The driver of a boat sets how stiffly the seat swivels by turning this knob under the seat, by feel and often with wet hands. All lengths are from the tip of its screw.

- The screw is a stainless M8 × 35 with a hexagon head 13 mm across flats and 5.3 mm thick. The knob must drive it and never come loose from it.
- When clamped, the casting that the screw passes through ends 14 mm from the tip. The knob must not touch it.
- Fingers clear the casting only beyond 70 mm.
- Hand torque is about 2 N m.
- A separate flat cap, 45 mm across and 2 mm thick, with a 16 mm spigot 3 mm long, closes the outer face flush.
- Sun, rain and spray. 10,000 a year.

Nylon PA6 is moulded directly round the screw's hexagon head, so the flats carry the 2 N m and nothing can work loose.

The fingers need room, so the gripped head starts at 81 mm, on a shank 18 mm thick. The shank begins at 24.5 mm. That leaves about 10 mm to the casting when clamped, and 1.5 mm of nylon outside the hexagon's corners.

The head is 51 mm across and 19 mm deep. Eight flutes, about 4 mm deep, give wet fingers a hold. They run along the axis and open towards the shank, so the mould needs no side cores for them.

Solid, the head would sink and warp. I core it from the outer face and let the core follow the flutes, which keeps about 2.5 mm of wall behind them. A central socket, 16 mm at its mouth, runs down to within about 3 mm of the screw's head and centres the cap. The cap lies in a recess 2 mm deep.

The part in FreeCAD (millimetres):

```python
"""Knob."""

import FreeCAD as App
import Part
from FreeCAD import Vector
from math import cos, radians, sin, tan

STUD_D = 8
STUD_L = 35
SHANK_D, SHANK_Z, HEAD_Z, KNOB_L, KNOB_D, FLUTES = 18, 24.5, 81, 100, 51, 8  # z from the stud's tip
CAP_D = 45
CAP_T = 2
SPIGOT_D = 16

Z_AXIS = Vector(0, 0, 1)


def lean(height, angle):
    return height * tan(radians(angle))


def outline(*corners):
    """A face through corners (x, z) or (x, z, radius)."""
    points = [Vector(c[0], 0, c[1]) for c in corners]
    bends = []
    for i, (x, z, *radius) in enumerate(corners):
        corner = points[i]
        if radius:
            r = radius[0]
            back = (points[i - 1] - corner).normalize()
            ahead = (points[(i + 1) % len(points)] - corner).normalize()
            half = back.getAngle(ahead) / 2
            inward = (back + ahead).normalize()
            bends.append((
                corner + back * (r / tan(half)),
                corner + inward * (r / sin(half) - r),
                corner + ahead * (r / tan(half)),
            ))
        else:
            bends.append((corner,))
    edges = []
    for last, bend in zip(bends[-1:] + bends[:-1], bends):
        edges.append(Part.LineSegment(last[-1], bend[0]).toShape())
        if len(bend) == 3:
            edges.append(Part.Arc(*bend).toShape())
    return Part.Face(Part.Wire(edges))


def turned(*corners, seam=0):
    """A body of revolution about z, from corners (r, z) or (r, z, radius), with its seam at an angle."""
    body = outline(*corners).revolve(Vector(0, 0, 0), Z_AXIS, 360)
    return body.rotated(Vector(0, 0, 0), Z_AXIS, seam) if seam else body


def knob_flutes(grow=0):
    flute = turned(
        (0, HEAD_Z - 1),
        (7.3 + grow, HEAD_Z - 1),
        (6.8 + grow, KNOB_L - 5.5 + grow, 2),
        (0, KNOB_L - 4.5 + grow),
    ).translated(Vector(KNOB_D / 2 + 3, 0, 0))
    return [
        flute.rotated(Vector(0, 0, 0), Z_AXIS, (i + 0.5) * 360 / FLUTES)
        for i in range(FLUTES)
    ]


def knob_outside():
    return turned(
        (0, SHANK_Z),
        (SHANK_D / 2, SHANK_Z, 1.5),
        (SHANK_D / 2 + 0.8, HEAD_Z, 4),
        (KNOB_D / 2 - 0.6, HEAD_Z + 1, 3),
        (KNOB_D / 2, KNOB_L, 1),
        (0, KNOB_L),
        seam=180 / FLUTES,  # in a flute, so the lands stay whole
    ).cut(knob_flutes())


def knob_hollow():
    """Cored from the face, round a socket that centres the cap."""
    floor, seat, r = STUD_L + 8.5, KNOB_L - CAP_T, SPIGOT_D / 2
    ring = turned(
        (r + 2.8, HEAD_Z + 3.3, 0.8),
        (CAP_D / 2 - 1, HEAD_Z + 3.8, 0.8),
        (CAP_D / 2 - 0.7, seat),
        (r + 2.5, seat),
        seam=180 / FLUTES,
    ).cut(knob_flutes(2.5))
    socket = turned(
        (0, floor),
        (r - lean(seat - floor, 1), floor, 1),
        (r, seat),
        (CAP_D / 2 + 0.2, seat),
        (CAP_D / 2 + 0.3, KNOB_L),
        (0, KNOB_L),
    )
    return ring.fuse(socket)


def hexagon(flats, high):
    r = flats / cos(radians(30)) / 2
    points = [
        Vector(r * cos(radians(60 * i)), r * sin(radians(60 * i)), 0)
        for i in range(6)
    ]
    prism = Part.Face(Part.makePolygon(points + points[:1])).extrude(Vector(0, 0, high))
    return prism.common(
        turned(
            (0, 0),
            (flats / 2, 0),
            (0.6 * flats, 0.08 * flats),
            (0.6 * flats, high - 0.08 * flats),
            (flats / 2, high),
            (0, high),
            seam=30,  # mid-flat, so the corner chamfers stay whole
        )
    )


def shank(d, length):
    return turned(
        (0, -length),
        (d / 2 - 0.6, -length),
        (d / 2, -length + 0.6),
        (d / 2, 0),
        (0, 0),
    )


def make_knob_stud():
    return hexagon(13, 5.3).fuse(shank(STUD_D, STUD_L))


knob = (
    knob_outside()
    .cut(knob_hollow())
    .cut(make_knob_stud().translated(Vector(0, 0, STUD_L)))
    .removeSplitter()
)

result = knob
Part.show(result)
```
